- Keeps a ball bearing and a mitre gear apart on a 15 mm shaft, and passes the clamping force of an M6 end screw between them, about 9 kN.
- Datum: the bearing's inner face. The gear's shim begins 52.5 mm away.
- The bearing's inner ring is about 19 mm outside; its seal begins beyond that. The shim is 21 mm outside.
- Another gear shaft ends 23 mm from this shaft's axis.
- Turns with the shaft at 3,220 rpm, in gear oil.
- One in each robot, 200 robots a year.

The clamping force must reach the gear without touching the bearing's seal. That limits the outside to the inner ring's 19 mm, well clear of the neighbouring shaft. The bore is 15.2 mm, so the spacer slides over the shaft and doesn't bind when the screw pulls it tight.

What remains is a wall of 1.9 mm. At 9 kN its chamfered ends, with about 70 mm² each, bear 129 MPa, which C45 takes without hardening.

It is turned from bar to 52.5 mm. Its end faces matter most, since they set the gear square; small 0.3 mm chamfers keep burrs off them.

The part in CadQuery (millimetres):

```python
"""Stub spacer."""

import cadquery as cq

APEX6 = 1324
MITRE_FRONT = 26
CORE_D = 15
STUB_SHIM = (15.1, 21, 0.5)
B6902 = (15, 28, 7)
NOSE_BEARING_X = 1351


def bush(bore, outside, length):
    return (
        cq.Workplane("XY")
        .circle(outside / 2)
        .circle(bore / 2)
        .extrude(length)
        .faces("|Z")
        .edges()
        .chamfer(0.3)
    )


STUB_FRONT = APEX6 - NOSE_BEARING_X - B6902[2]
STUB_SPACER = (CORE_D + 0.2, 19, MITRE_FRONT - STUB_SHIM[2] - STUB_FRONT - B6902[2])

result = bush(*STUB_SPACER)
```
